- Right-hand facing of the wall on which loads lie in a pallet inverter. Cartons and film also slide along it sideways, so nothing may catch. Datum: wall's middle and lower edge.
- Supports behind: a mast face from 455 to 505 mm and a post face from 975 to 1,075 mm.
- The neighbouring middle sheet ends at 338 mm.
- A clamp arm moves up and down between 345 and 445 mm, never below 800 mm.
- Six gripping fingers, 120 mm high, pass through at heights of 190 mm and every 312 mm above. In the wall's plane they sweep from 567 to 880 mm.
- A bracket comes through beyond 865 mm, above 2,366 mm.
- The wall is 2,670 mm high and may reach 1,075 mm sideways.
- Loads up to 1,500 kg lie on the whole wall, reaching 650 mm sideways.
- Wood dust and splinters; 12 a year.

Goods rub along this face, and paint would wear off, so it is bare stainless 304. At 3 mm the sheet is thick enough to sink M4 countersunk heads flush. It is laser cut and its front edges are rounded; the screw holes are then drilled and countersunk.

The outline runs from 340 to 1,068 mm, a 2 mm joint to the middle sheet. Above 720 mm the inner edge steps out to 452 mm, which leaves 7 mm beside the clamp arm. The upper outer corner is cut away beyond 858 mm and above 2,360 mm for the bracket.

Six windows of 330 x 150 mm, centred at 725 mm, leave 7 mm inside and 10 mm outside the fingers' sweep, and 15 mm above and below.

Seven screws go into the mast and six into the post. The mast backs the sheet from 455 to 505 mm; under a load, the strips beside it can spring a little. Corners are rounded so that film does not snag. The front edges of outline and windows are rounded too, by 0.5 mm: left square from the laser, they could catch film and cartons that slide across them.

The model, in CadQuery:

```python
"""Right skin."""

import cadquery as cq

AXIS_Z = 2130
PLATE_X = 1075
MOUTH_H = 3000
SKIN_T, WALL_BOTTOM, WALL_TOP, WALL_HALF = 3, 1230, 3900, 1068
SLOT_IN, SLOT_OUT, SLOT_BOTTOM = 338, 452, 1950
WALL_POST = (100, 250, 5)
WALL_POST_X, WALL_POST_TOP = PLATE_X - WALL_POST[0] / 2, AXIS_Z + MOUTH_H / 2
SKIN_NOTCH = (858, 3590)
MAST = (120, 50, 15)
MAST_X = 505
MAST_SCREW_X = MAST_X - MAST[1] / 2
SKIN_SCREWS = [1425 + 390 * k for k in range(7)]
SKIN_HOLE, SINK_D = 4.8, 9  # ISO 273 coarse, for ISO 10642 M4
FINGER_Z = [1420 + 312 * k for k in range(6)]
FINGER_WINDOW, FINGER_WINDOW_X = (330, 150), 725
WALL_POST_MID = (WALL_BOTTOM + WALL_POST_TOP) / 2
POST_SCREWS = [WALL_POST_MID + 440 * k for k in (-2.5, -1.5, -0.5, 0.5, 1.5, 2.5)]
SIDE_SKIN_SCREWS = [(MAST_SCREW_X, z) for z in SKIN_SCREWS] + [(WALL_POST_X, z) for z in POST_SCREWS]

flat = lambda x, z: (x, z - WALL_BOTTOM)

windows = (
    cq.Workplane("XY")
    .pushPoints([flat(FINGER_WINDOW_X, z) for z in FINGER_Z])
    .rect(*FINGER_WINDOW)
    .extrude(SKIN_T)
    .edges("|Z")
    .fillet(8)
)

skin = (
    cq.Workplane("XY")
    .polyline([flat(*p) for p in [(SLOT_IN + 2, WALL_BOTTOM), (WALL_HALF, WALL_BOTTOM), (WALL_HALF, SKIN_NOTCH[1]), SKIN_NOTCH, (SKIN_NOTCH[0], WALL_TOP),
                                  (SLOT_OUT, WALL_TOP), (SLOT_OUT, SLOT_BOTTOM), (SLOT_IN + 2, SLOT_BOTTOM)]])
    .close()
    .extrude(SKIN_T)
    .edges("|Z")
    .fillet(5)
    .cut(windows)
    .faces(">Z")
    .edges()
    .fillet(0.5)  # front edges, which film and cartons slide across
    .faces(">Z")
    .workplane(origin=(0, 0, SKIN_T))
    .pushPoints([flat(*p) for p in SIDE_SKIN_SCREWS])
    .cskHole(SKIN_HOLE, SINK_D, 90)
)

result = skin
```
